Locks the slide-out dust and water tank of a robot cleaner. A thumb presses it down, and the tank comes out to the rear. 60,000 a year.

Heights are from the floor of the latch's well in the tank; distances run rearward from the well's front wall.
- Well: 29 mm wide at the top and 28.5 mm at the floor, about 15 mm deep front to rear, floor corners blended 1 mm. The tank's top, at 24, stops the latch upward; it has two slots, 11.4 to 14.1 mm either side of centre, from 6 to 13.7 mm back.
- The well's rear wall is open 23.8 mm wide above 5.2, for the thumb.
- Robot's rim: inner face 13.5 mm back, lower edge at 29.5.
- Spring: 7 mm outside, 6 mm inside, 12.5 mm free, 0.5 N/mm, on the well's floor. It stands on centre, 7.3 mm back, round a spigot 5.4 mm wide and 2 mm high.
- Stroke 3 mm. A careless pull on the locked tank: 50 N.
- Pushing the tank in must lock it without the thumb.

The latch has to slide freely in an ABS well, perhaps wet, so it is moulded in acetal, which needs no grease. It is a small open box: the thumb drops into a pocket from the rear and presses on a 2 mm floor, which runs out as a lip through the well's opening.

Each cheek rises into a nose through the tank's top. The noses reach 31.8 mm, which is 2.3 mm behind the rim; the 3 mm stroke clears it by 0.7 mm. Their front sides slope, so the rim presses them down as the tank goes in. A 50 N pull puts 25 N on each nose, 6.6 mm above its root; on 1.75 × 7.2 mm that is 11 MPa.

A 5.4 mm spigot centres the spring. Fitted at 8.5 mm it pushes with 2 N, and with 3.5 N when pressed.

The sides clear the well by 0.6 mm at the foot and 1 mm at the top, so the gate's scar cannot rub. The foot is bevelled 0.8 mm to land inside the floor's blends.

CAD program (FreeCAD, mm):

```python
"""Tank latch. A pocket for the thumb, open to the rear; each cheek ends in a nose that catches behind the robot's rim.
Drawn in its place in the robot, at rest: z is up from the ground, with the well's floor at 38; y is forward, with the well's front wall at -153.5."""

import math
import FreeCAD as App
import Part
from FreeCAD import Vector

WALL = 3
THIN = 1.8
DRAFT = 0.6
THIN_BLEND = THIN / 2
SIDES = (1, -1)  # right, left
DECK_Z = 73
CEILING_Z = DECK_Z - WALL
TANK_R = 170.7
TANK_RIM = 62
BAY_Z = 67.5
LATCH_X, LATCH_Y, LATCH_FLOOR, LATCH_TRAVEL, LATCH_BEVEL = 14, (-167.6, -154), 38, 3, 0.8
THUMB_X = 11.6
THUMB_Z = 48.5
NOSE_Y = (-166.9, -159.7)
LATCH_SPRING = (0, sum(LATCH_Y) / 2)


def rect(x0, x1, y0, y1, z, r=0):
    if not r:
        return Part.makePolygon([Vector(x0, y0, z), Vector(x1, y0, z), Vector(x1, y1, z), Vector(x0, y1, z), Vector(x0, y0, z)])
    corners = [(x1 - r, y0 + r, 270), (x1 - r, y1 - r, 0), (x0 + r, y1 - r, 90), (x0 + r, y0 + r, 180)]
    arcs = [Part.makeCircle(r, Vector(x, y, z), Vector(0, 0, 1), a, a + 90) for x, y, a in corners]
    edges = []
    for arc, following in zip(arcs, arcs[1:] + arcs[:1]):
        edges += [arc, Part.makeLine(arc.valueAt(arc.LastParameter), following.valueAt(following.FirstParameter))]
    return Part.Wire(edges)


def prism(x0, x1, y0, y1, r, start, end, draft=DRAFT, tip=0):
    """A rectangle extruded from one level to another, tapering on the way.
    tip rounds the edges of the far end, such as a pocket's floor."""
    inset = abs(end - start) * math.tan(math.radians(draft))
    far = rect(x0 + inset, x1 - inset, y0 + inset, y1 - inset, end, r - inset if r else 0)
    solid = Part.makeLoft([rect(x0, x1, y0, y1, start, r), far], True, True)
    if tip:
        solid = solid.makeFillet(tip, [e for e in solid.Edges if all(abs(v.Z - end) < 0.001 for v in e.Vertexes)])
    return solid


def thumb_lip():
    return prism(0.3 - THUMB_X, THUMB_X - 0.3, 0.5 - TANK_R, LATCH_Y[0] + 1, 0.4, THUMB_Z - 2, THUMB_Z, 0)


def spring_seat():
    top, down, height = Vector(*LATCH_SPRING, THUMB_Z - 2), Vector(0, 0, -1), 2
    inset = height * math.tan(math.radians(DRAFT))
    outer = Part.makeCone(5.4 / 2, 5.4 / 2 - inset, height, top, down)
    return outer.cut(Part.makeCone(2.6 / 2, 2.6 / 2 + inset, height, top, down))


(back, front), (heel, toe), low = LATCH_Y, NOSE_Y, LATCH_FLOOR + LATCH_TRAVEL
half = LATCH_X - 0.3  # its sides stand clear of the well, which leaves room for the gate's scar

latch = prism(-half, half, back, front, 1, low + LATCH_BEVEL, TANK_RIM)
latch = latch.fuse(prism(-half, half, back, front, 1, low + LATCH_BEVEL, low, 45)).removeSplitter()  # lands inside the blends of the well's floor
latch = latch.cut(prism(2 - half, half - 2, back + 1.6, front - 1.8, 1, low, THUMB_Z - 2, tip=THIN_BLEND))
latch = latch.cut(prism(-THUMB_X - 0.1, THUMB_X + 0.1, -200, front - 1.8, 1.2, TANK_RIM, THUMB_Z, tip=THIN_BLEND))
latch = latch.fuse(thumb_lip()).removeSplitter()
latch = latch.fuse(spring_seat()).removeSplitter()

profile = [(heel - 1, TANK_RIM), (toe + 1, TANK_RIM), (toe + 1, BAY_Z - 2), (heel + 1.7, BAY_Z + 2.3), (heel - 1, BAY_Z + 2.3)]
ramp = Part.Face(Part.makePolygon([Vector(-20, y, z) for y, z in profile + profile[:1]])).extrude(Vector(40, 0, 0))
for s in SIDES:
    x0, x1 = sorted((s * (THUMB_X + 0.1), s * (half - 0.25)))
    nose = prism(x0, x1, heel, toe, 0, TANK_RIM, CEILING_Z)
    latch = latch.fuse(nose.common(ramp)).removeSplitter()

result = latch
Part.show(result)
```
